- Clamps a 2.5 mm sheet platform to a spindle flange and houses the slip clutch that drives it. Datum: the sheet's far face, against which the disc lies; depths count into the disc.
- Spindle: pilot Ø45.96 standing 1.5 mm past the sheet; flange Ø68 behind it, with three M4 threads at radius 28.5 mm, at 60°, 180° and 300°, and a slot for a 3 mm dowel at 0°.
- Pressure plate: Ø45.7 with two ears on the 90° line, 7.7 mm wide and 55.7 mm over both. It works at depths 2.5 to 4 mm, must move freely along the axis, and may not turn.
- Spring guide and shim, both Ø18: the shim's underside lies 8 mm deep, within 0.05 mm, since this sets the clutch force.
- Loads: springs 131 N; torque 1.9 N m; 18 N m of tilt on the platform.
- Room: radius 46 mm, depth 13 mm with screw heads; a lever swings just beyond.
- One per stage, 150 stages a year.

The spring length depends on the distance between clamping face and shim seat, so both are turned in one chucking. The disc is 6061, Ø88 x 9.5 mm. Its rim backs the sheet 10 mm beyond the spindle's flange, where a tilting load would bend it.

A Ø46 bore, 5 mm deep, fits the pilot and gives the pressure plate 1 mm of free depth behind it. In its floor a Ø18.25 seat goes on to 8 mm, centres guide and shim, and leaves a 1.5 mm bottom. Screwing the disc home gives the springs their length, so the fitter has no nut to set.

A slot 8 mm wide and 56 mm long, milled 5 mm deep across the bore, holds the ears against turning. The dowel is pressed into a reamed hole 6.5 mm deep. Three Ø4.5 holes pass the screws, which need low heads (DIN 7984): 9.5 + 2.8 = 12.3 mm of the 13 mm of room, where ordinary cap heads would take 13.5 mm. The disc is anodised, with clutch room and dowel seat masked.

CAD program (FreeCAD, mm):

```python
"""Drive disc. Clamps the pan, the sheet of the brief, to the spindle, and is the clutch's cover: screwed home, it and the shim in its seat give the springs their length.

Its free face lies at z = 0, and the brief's datum at z = DISC_T. PAN_Z, CLUTCH_Z and the levels worked out from them are heights in the whole stage, where the datum lies at PAN_UNDER_Z.
"""

import math
import FreeCAD as App
import Part
from FreeCAD import Vector

EDGE_BREAK = 0.3
PAN_Z = 37
PAN_T = 2.5
DISC_D = 88
DISC_T = 9.5
DISC_SCREW_R = 28.5
DISC_SCREW_COUNT = 3
PILOT_D = 46
LINING_T = 1
CLUTCH_Z = 33
CLUTCH_ROOM_DEEP = 5
PRESSURE_T, PRESSURE_EAR_W, PRESSURE_SPAN = 1.5, 8, 56
CLUTCH_SPRINGS = 4
CLUTCH_SPRING_H = 0.65
SHIM_T = 0.5
GUIDE_FOOT_T = 0.9
GUIDE_SEAT_D = 18.25
DISC_M = 4
CLEAR = {3: 3.4, 4: 4.5, 5: 5.5}
DOWEL_D = 3
DISC_DOWEL_L = 12
SEAT_GRIP = 0.02  # the pressed dowel's seat is so much under size
REAM_STOCK, REAM_RUN_OUT = 0.2, 0.6  # a reamed hole is drilled so much smaller and deeper
DOWEL_SEAT_D = DOWEL_D - SEAT_GRIP
PAN_UNDER_Z = PAN_Z - PAN_T
DISC_SEAT_DEEP = DISC_DOWEL_L / 2 + 0.5
PRESSURE_Z = CLUTCH_Z - LINING_T - PRESSURE_T
CLUTCH_SPRING_Z = PRESSURE_Z - CLUTCH_SPRINGS * CLUTCH_SPRING_H
GUIDE_Z = CLUTCH_SPRING_Z - GUIDE_FOOT_T
SHIM_Z = GUIDE_Z - SHIM_T
SIDES = (-1, 1)


def polar(radius, angle):
    return radius * math.cos(math.radians(angle)), radius * math.sin(math.radians(angle))


def bolt_circle(radius, count, start):
    return [polar(radius, start + 360 * k / count) for k in range(count)]


DISC_SCREWS = bolt_circle(DISC_SCREW_R, DISC_SCREW_COUNT, 180)
EAR_SEAT = [(0, side * (PRESSURE_SPAN - PRESSURE_EAR_W) / 2) for side in SIDES], PRESSURE_EAR_W  # in the drive disc


def blind_hole(d, depth, top):
    return Part.makeCylinder(d / 2, depth, top, Vector(0, 0, -1))


def pilot_d(d):
    """The drill that goes before a reamer."""
    return round(d - REAM_STOCK, 1)


def reamed_hole(d, depth, top):
    return blind_hole(d, depth, top).fuse(blind_hole(pilot_d(d), depth + REAM_RUN_OUT, top))


def long_hole(ends, width):
    a, b = [Vector(*end) for end in ends]
    along = (b - a).normalize() * (width / 2)
    across = Vector(-along.y, along.x, 0)
    return Part.Face(Part.Wire([
        Part.LineSegment(a + across, b + across).toShape(),
        Part.Arc(b + across, b + along, b - across).toShape(),
        Part.LineSegment(b - across, a - across).toShape(),
        Part.Arc(a - across, a - along, a + across).toShape(),
    ]))


def rims(part, d, z):
    """The circular edges of that diameter at that height."""
    return [e for e in part.Edges if isinstance(e.Curve, Part.Circle) and abs(e.Curve.Radius - d / 2) < 0.001 and abs(e.Curve.Center.z - z) < 0.001]


top = Vector(0, 0, DISC_T)
disc = Part.makeCylinder(DISC_D / 2, DISC_T)
disc = disc.cut(blind_hole(PILOT_D, CLUTCH_ROOM_DEEP, top))
disc = disc.cut(blind_hole(GUIDE_SEAT_D, PAN_UNDER_Z - SHIM_Z, top))
disc = disc.makeChamfer(EDGE_BREAK, rims(disc, DISC_D, 0) + rims(disc, DISC_D, DISC_T))
disc = disc.cut(long_hole(*EAR_SEAT).translated(top).extrude(Vector(0, 0, -CLUTCH_ROOM_DEEP)))
for x, y in DISC_SCREWS:
    disc = disc.cut(Part.makeCylinder(CLEAR[DISC_M] / 2, DISC_T, Vector(x, y, 0)))
disc = disc.cut(reamed_hole(DOWEL_SEAT_D, DISC_SEAT_DEEP, Vector(DISC_SCREW_R, 0, DISC_T)))

result = disc.removeSplitter()
Part.show(result)
```
